This pulley winds a starter's 3.5 mm rope, 0.84 m in at least 4.4 turns, and drives the engine through two pawls. Heights are from the washer it rests on. It turns on a greased 10 mm post under a fixed 15 mm sleeve ending at 16.5 mm, inside a guard of 42 mm radius. Seen from above, the pull turns it clockwise, pawl tips first. The rope leaves at 11.6 mm with 500 N; its end knot, 10 mm thick, anchors here. Opposite pawls pivot 14 mm out on 8 mm roots reaching 13.2 mm; their blades, 17.5 mm long and up to 6.5 mm high, swing from 110 to 65° off the outward radius. Engine teeth at 24 mm radius, up to 5.6 mm high, load a blade with 700 N, 15.75 mm from its pivot. Above, a spring 6 mm wide, from 18.1 mm up, hooks on at 12.25 mm radius through a 25.4 mm hole. We build 50,000 a year.

Rope, pawls and spring meet in this part, so I mould it in one piece of PA6-GF30. The 10.2 mm bore runs directly on the post over 16.2 mm.

The rope lies in layers in a 4 mm groove between a drum of 21 mm radius and a rim of 41 mm, which leaves 1 mm to the guard. The groove's walls open outward for two slides. The rope enters the drum over a rounded lip to its knot.

Below, a ring of 22.5 mm radius clears the teeth by 1.5 mm. It walls in the knot and backs each pawl to 9.5 mm from its pivot, so the tooth's lever is only 6.25 mm. The sockets are 8.25 mm wide, with 2.3 mm walls.

On top stands a driver of 12 mm radius with a 45° slot and a nose for the spring's hook. Its top edge is bevelled to enter the spring's eye. A notch in the lower flange holds a loop of rope while the spring is preloaded.

CAD program (FreeCAD, mm):

```python
"""Pulley. The washer it rests on, from which the brief counts heights, has its face at Z = 19.4 (HUB_Z)."""

import FreeCAD as App
import Part
from FreeCAD import Vector
from math import atan2, cos, degrees, radians, sin, sqrt, tan

DRAFT = 1
RIB_T = 1.8
ROPE_D = 3.5
ROPE_Z = 31
ROPE_BEND = 5
PULLEY_R, DRUM_R, DRUM_T, GROOVE_W, FLANGE_T, FLANGE_LEAD = 41, 21, 2, 4, 2.6, 0.6
HUB_R = 7.5
HUB_Z = 19.4
RING_R = 22.5
BORE = 10.2
DRIVER_R, DRIVER_T, DRIVER_SLOT, DRIVER_LEAD = 12, 2.4, 45, 1.5  # the slot in degrees
NOTCH_D, NOTCH_ANGLE = 5, 170  # a loop of rope lies in this notch while the spring is preloaded
ROPE_START = DRUM_R + ROPE_D / 2
KNOT_FACE = ROPE_START - ROPE_BEND
WEB_Z = ROPE_Z + GROOVE_W / 2
PULLEY_TOP, PULLEY_BOTTOM = WEB_Z + FLANGE_T, ROPE_Z - GROOVE_W / 2 - FLANGE_T
WASHER_T = 1
STRIP_W = 6
SPRING_R = 12.25
HOOK_R = 2.05
CASE_FLOOR = 1.2
CASE_Z = 36.3
NOSE_R, NOSE_PLAY = 1.6, 0.2  # the spring's inner hook hangs on this nose, with this play at its sides
PIVOT_R, PIVOT_ANGLE, ROOT_D, SOCKET_D, SOCKET_WALL, ABUTMENT_L = 14, 130, 8, 8.25, 2.3, 9.5
PAWL_L = 17.5
PAWL_BACK = 2.5
PAWL_NECK = 2.2
PAWL_BELLY = 4.5
BELLY_AT = 8
PARKED, PAWL_SWING = -110, 45  # a pawl's angle to the radius through its pivot, and how far it swings out
PAWL_Z = HUB_Z - WASHER_T

ORIGIN = Vector(0, 0, 0)
UP = Vector(0, 0, 1)


def turned(x, y, angle):
    a = radians(angle)
    return x * cos(a) - y * sin(a), x * sin(a) + y * cos(a)


def polar(r, angle):
    return turned(r, 0, angle)


def taper(length, angle=DRAFT):
    return length * tan(radians(angle))


def rectangle(length, width):
    x, y = length / 2, width / 2
    return [(-x, -y), (x, -y), (x, y), (-x, y)]


def drafted(points, length, angle=DRAFT):
    """A prism on counterclockwise points. It narrows along its length, and its inner corners turn round."""
    corners = [Vector(x, y, 0) for x, y in points]
    rise = Vector(0, 0, length)
    inset = taper(abs(length), angle)

    tips = []  # where the far edges on both sides of a corner end and begin
    for i, corner in enumerate(corners):
        u = (corner - corners[i - 1]).normalize()
        v = (corners[(i + 1) % len(corners)] - corner).normalize()
        a = Vector(-u.y, u.x, 0) * inset
        b = Vector(-v.y, v.x, 0) * inset
        if u.cross(v).z > 0:
            a = b = (a + b) * (1 / (1 + u.dot(v)))
        tips.append((a, b, u.cross(v).z < 0))

    faces = [Part.Face(Part.makePolygon(corners + corners[:1]))]
    rim = []
    for i, (a, b, inner_corner) in enumerate(tips):
        far = corners[i] + rise
        start = corners[i - 1] + rise + tips[i - 1][1]
        end = far + a
        faces.append(Part.Face(Part.makePolygon([corners[i - 1], corners[i], end, start, corners[i - 1]])))
        rim.append(Part.makeLine(start, end))
        if inner_corner:
            middle = far + (a + b).normalize() * inset
            rim.append(Part.Arc(end, middle, far + b).toShape())
            side = Part.makeLine(corners[i], end)
            faces.append(side.revolve(corners[i], Vector(0, 0, -1), degrees(a.getAngle(b))))
    faces.append(Part.Face(Part.Wire(rim)))
    return Part.Solid(Part.Shell(faces))


def circles(shape, radius):
    return [e for e in shape.Edges if isinstance(e.Curve, Part.Circle) and abs(e.Curve.Radius - radius) < 0.001]


def rope_groove():
    """The groove, and the hole through which the rope bends in to its anchor knot, over a rounded lip."""
    half, mouth, hole = GROOVE_W / 2, GROOVE_W / 2 + taper(PULLEY_R - DRUM_R), GROOVE_W - 0.1
    flank = [(DRUM_R, half), (PULLEY_R - 3, mouth), (PULLEY_R, mouth + FLANGE_LEAD)]
    points = [Vector(r, 0, ROPE_Z - z) for r, z in flank] + [Vector(r, 0, ROPE_Z + z) for r, z in reversed(flank)]
    groove = Part.Face(Part.makePolygon(points + points[:1])).revolve(ORIGIN, UP, 360)
    groove = groove.makeFillet(1, circles(groove, DRUM_R))
    mouth_hole = Part.makeCylinder(
        hole / 2, 2 * ROPE_BEND, Vector(DRUM_R - ROPE_BEND, ROPE_BEND, ROPE_Z), Vector(1, 0, 0)
    )
    section = Part.makeCircle(hole / 2 - 0.05, Vector(KNOT_FACE, ROPE_BEND, ROPE_Z), Vector(1, 0, 0))
    bend = Part.Face(Part.Wire(section)).revolve(Vector(KNOT_FACE, 0, ROPE_Z), Vector(0, 0, -1), 90)
    return groove.fuse(mouth_hole).fuse(bend)


def driver():
    """The ring that the spring winds on, with a slot and a nose for its inner hook. It turns round the post's sleeve."""
    high = CASE_Z + CASE_FLOOR + STRIP_W - PULLEY_TOP
    lean = taper(high, 0.6)
    wedge = [(0, 0), polar(2 * DRIVER_R, -DRIVER_SLOT), (2 * DRIVER_R, 0)]
    dx, dy = polar(-lean / sin(radians(DRIVER_SLOT / 2)), -DRIVER_SLOT / 2)
    # its sides lean apart towards the top
    slot = drafted([(x + dx, y + dy) for x, y in wedge], -high, 0.6).translated(Vector(0, 0, high))
    nose = Part.makeCone(NOSE_R, NOSE_R - lean, high, Vector(SPRING_R - HOOK_R, -NOSE_PLAY, 0))
    ring = Part.makeCone(DRIVER_R, DRIVER_R - lean, high)
    ring = ring.cut(Part.makeCone(DRIVER_R - DRIVER_T, DRIVER_R - DRIVER_T + lean, high))
    ring = ring.cut(slot).fuse(nose)
    ring = ring.common(Part.makeCone(DRIVER_R - DRIVER_LEAD + high, DRIVER_R - DRIVER_LEAD, high))  # leads into the spring's eye
    return ring.translated(Vector(0, 0, PULLEY_TOP))


def pawl_pocket():
    """What a blade sweeps round its pivot. The inner flank stops the parked pawl; the outer one is the abutment that it cranks against."""
    inner = [turned(x, y, PARKED) for x, y in ((0, -PAWL_NECK), (BELLY_AT, -PAWL_BELLY), (2 * PAWL_L, -PAWL_BELLY))]
    outer = [turned(x, y, PARKED + PAWL_SWING) for x, y in ((PAWL_L, PAWL_L), (ABUTMENT_L, PAWL_BACK), (0, PAWL_BACK))]
    return drafted(inner + outer, PULLEY_BOTTOM - PAWL_Z).translated(Vector(PIVOT_R, 0, PAWL_Z))


def make_hollow():
    """The hollow on the +Y side of two pivots that lie on the X axis."""
    high = WEB_Z - HUB_Z
    lean = taper(high)
    hollow_r = DRUM_R - DRUM_T + 0.2
    wall_r = SOCKET_D / 2 + SOCKET_WALL
    fillet = 1.2

    # the fillets between ring and sockets are centred on (x, y) and (-x, y)
    x = ((hollow_r - fillet) ** 2 + PIVOT_R ** 2 - (wall_r + fillet) ** 2) / (2 * PIVOT_R)
    y = sqrt((hollow_r - fillet) ** 2 - x ** 2)
    at_ring = degrees(atan2(y, x))
    at_wall = degrees(atan2(y, x - PIVOT_R))
    arcs = [  # centre, radius at the bottom and at the top, first and last angle
        (PIVOT_R, 0, wall_r, wall_r + lean, at_wall, 180),
        (x, y, fillet, fillet - lean, at_wall - 180, at_ring),
        (0, 0, hollow_r, hollow_r - lean, at_ring, 180 - at_ring),
        (-x, y, fillet, fillet - lean, 180 - at_ring, 360 - at_wall),
        (-PIVOT_R, 0, wall_r, wall_r + lean, 0, 180 - at_wall),
    ]
    faces, bottom, top = [], [], []
    for cx, cy, r1, r2, first, last in arcs:
        low, high_centre = Vector(cx, cy, HUB_Z), Vector(cx, cy, WEB_Z)
        bottom.append(Part.makeCircle(r1, low, UP, first, last))
        top.append(Part.makeCircle(r2, high_centre, UP, first, last))
        side = Part.makeLine(low + Vector(*polar(r1, first), 0), high_centre + Vector(*polar(r2, first), 0))
        faces.append(side.revolve(low, UP, last - first))

    end = PIVOT_R - wall_r
    a, b = Vector(-end, 0, HUB_Z), Vector(end, 0, HUB_Z)
    c, d = Vector(end - lean, 0, WEB_Z), Vector(lean - end, 0, WEB_Z)
    bottom.append(Part.makeLine(a, b))
    top.append(Part.makeLine(d, c))
    faces += [
        Part.Face(Part.makePolygon([a, b, c, d, a])),
        Part.Face(Part.Wire(bottom)),
        Part.Face(Part.Wire(top)),
    ]
    hollow = Part.Solid(Part.Shell(faces))

    hub = Part.makeCone(HUB_R, HUB_R + lean, high, Vector(0, 0, HUB_Z))
    root = drafted(rectangle(2 * PIVOT_R, ROOT_D + 2 * lean), -high).translated(Vector(0, 0, WEB_Z))
    return hollow.cut(hub).cut(root)


def make_pulley():
    pivot_angles = (PIVOT_ANGLE, PIVOT_ANGLE + 180)
    pivots = [polar(PIVOT_R, angle) for angle in pivot_angles]

    points = [(0, PULLEY_TOP), (0, HUB_Z), (RING_R, HUB_Z), (RING_R + 0.1, PULLEY_BOTTOM), (PULLEY_R, PULLEY_BOTTOM), (PULLEY_R, PULLEY_TOP)]
    profile = Part.makePolygon([Vector(r, 0, z) for r, z in points + points[:1]])
    pulley = Part.Face(profile).revolve(ORIGIN, UP, 360)
    pulley = pulley.makeFillet(1.2, circles(pulley, RING_R + 0.1))

    # two hollows leave ring, hub and sockets standing
    hollow = make_hollow()
    for angle in pivot_angles:
        pulley = pulley.cut(hollow.rotated(ORIGIN, UP, angle))

    # ribs, and the face that the knot bears on
    rib = drafted(rectangle(DRUM_R - HUB_R, RIB_T), PULLEY_BOTTOM - WEB_Z)
    rib = rib.translated(Vector(HUB_R - 1 + (DRUM_R - HUB_R) / 2, 0, WEB_Z))
    for angle in pivot_angles:
        pulley = pulley.fuse(rib.rotated(ORIGIN, UP, angle - 60))
    knot_rest = drafted(rectangle(DRUM_T, 3 * ROPE_BEND), PULLEY_BOTTOM - WEB_Z)
    pulley = pulley.fuse(knot_rest.translated(Vector(KNOT_FACE + DRUM_T / 2, 0, WEB_Z)))

    socket_h = WEB_Z - PAWL_Z
    for x, y in pivots:
        socket = Part.makeCone(SOCKET_D / 2, SOCKET_D / 2 - taper(socket_h), socket_h, Vector(x, y, PAWL_Z))
        pulley = pulley.cut(socket)
    pocket = pawl_pocket()
    for angle in pivot_angles:
        pulley = pulley.cut(pocket.rotated(ORIGIN, UP, angle))

    pulley = pulley.fuse(driver()).removeSplitter().cut(rope_groove())
    bore = Part.makeCylinder(BORE / 2, 2 * PULLEY_TOP)
    notch_start = Vector(PULLEY_R - 0.3 * NOTCH_D, 0, PULLEY_BOTTOM)
    notch = Part.makeCylinder(NOTCH_D / 2, FLANGE_T, notch_start)
    notch = notch.fuse(Part.makeBox(NOTCH_D, NOTCH_D, FLANGE_T, notch_start - Vector(0, NOTCH_D / 2, 0)))
    return pulley.cut(bore).cut(notch.rotated(ORIGIN, UP, NOTCH_ANGLE))


result = make_pulley()
Part.show(result)
```
